- The plate that carries both scrubbing brushes of a cleaning robot, their motors and splash skirts. It is raised and lowered as a unit.
- Datum: its middle. Brush axes: 35 mm ahead and 98 left; 35 behind and 98 right. Brushes are 204 mm across and hang below.
- On top, at each axis: a gearbox with four M6 threads on a 65 mm circle, at 45 degrees. A 20 mm shaft collar passes down.
- Lifting angles: M6 screws from above at ±25 lengthwise, ±46 across.
- Spring seats, M4: 53 behind and 115 left; 53 ahead and 115 right.
- Water nozzles, M8: 105 ahead and 59 left; 41 ahead and 73 right.
- Rubber skirt round the outer 250 degrees of each brush, with five radial M4 screws at 0, ±58 and ±116 degrees from the outward line.
- Load: 160 N on the floor; 10 N m peak per motor. Always wet.
- 200 a year.

Strength hardly matters here: 80 N on a brush, 52 mm outside the lifting screws, bends the plate with about 2 MPa. The thickness comes from the skirts. Their M4 screws enter the plate's edge, and 8 mm leaves 2 mm of metal on each side of the thread.

The outline is two discs of 110 mm radius, which keeps the skirts 8 mm clear of the brushes. Where the discs meet, a 60 mm radius smooths the waist.

Aluminium 6061-T6 stays bare in the wet and takes threads, so spring seats, nozzles and angles need no nuts underneath, where the brushes turn. The outline and the 30 mm shaft openings are cut by laser; small holes and threads are drilled and tapped in a jig, because they need true walls. The openings clear the shaft collars by 5 mm all round.

The part in CadQuery (millimetres):

```python
"""Deck. x runs to the rear, y to the right, z up.
The brief's datum, the deck's middle, lies at x = -185, y = 0; the plate's underside is at z = 50."""

from math import atan2, cos, degrees, dist, radians, sin
import cadquery as cq

GEARBOX_PCD = 65
DECK_X = -185
BRUSH_STAGGER = 35
BRUSH_Y = 98
BRUSHES = [(DECK_X - BRUSH_STAGGER, -BRUSH_Y), (DECK_X + BRUSH_STAGGER, BRUSH_Y)]
DECK_R = 110
DECK_Z = 50
DECK_T = 8
ANGLE_SCREWS = [(DECK_X + dx, s * 46) for s in (1, -1) for dx in (-25, 25)]
DECK_SPRINGS = [(-132, -115), (-238, 115)]
NOZZLES = [(-290, -59), (-226, 73)]
SKIRT_SCREWS = (-116, -58, 0, 58, 116)
BAND_THREAD = 10
UP = (0, 0, 1)


def polar(radius, angle, centre=(0, 0)):
    return centre[0] + radius * cos(radians(angle)), centre[1] + radius * sin(radians(angle))


def square(pcd):
    return [polar(pcd / 2, a) for a in (45, 135, 225, 315)]


def blind_holes(body, places, d, depth):
    """Tapped holes, whose core runs on for three pitches and ends in the drill's point."""
    tap = tap_shape(d, depth).val()
    for place in places:
        body = body.cut(cq.Workplane(obj=tap.moved(place)))
    return body


PITCH = {3: 0.5, 4: 0.7, 5: 0.8, 6: 1, 8: 1.25}


def tap_shape(d, depth):
    core, end = (d - PITCH[d]) / 2, depth + 3 * PITCH[d]
    return turned([(0, 1), (d / 2, 1), (d / 2, -depth), (core, -depth), (core, -end), (0, -end - 0.6 * core)])


def turned(profile):
    """A round piece from its half section (r, z)."""
    return cq.Workplane("XZ").polyline(profile).close().revolve(360, (0, 0, 0), (0, 1, 0))


SKIRT_WAYS = [degrees(atan2(y, x - DECK_X)) for x, y in BRUSHES]
DECK_EDGE_HOLES = [
    cq.Location(cq.Plane(
        origin=(*polar(DECK_R, way + a, brush), DECK_Z + DECK_T / 2),
        xDir=UP,
        normal=(*polar(1, way + a), 0),
    ))
    for brush, way in zip(BRUSHES, SKIRT_WAYS) for a in SKIRT_SCREWS
]
DECK_GEARBOX_SCREWS = [(x + dx, y + dy) for x, y in BRUSHES for dx, dy in square(GEARBOX_PCD)]


def deck_blank():
    left, right = [
        cq.Workplane("XY", origin=(x, y, DECK_Z)).circle(DECK_R).extrude(DECK_T)
        for x, y in BRUSHES
    ]
    return (
        left.union(right)
        .edges("|Z")
        .filter(lambda e: dist((e.Center().x, e.Center().y), (DECK_X, 0)) < 50)
        .fillet(60)
        .faces(">Z").workplane(origin=(0, 0, DECK_Z + DECK_T))
        .pushPoints(BRUSHES).hole(30)
        .pushPoints(DECK_GEARBOX_SCREWS).hole(6.6)
        .pushPoints(NOZZLES).hole(8)
        .pushPoints(ANGLE_SCREWS).hole(6)
        .pushPoints(DECK_SPRINGS).hole(4)
    )


result = blind_holes(deck_blank(), DECK_EDGE_HOLES, 4, BAND_THREAD)
```
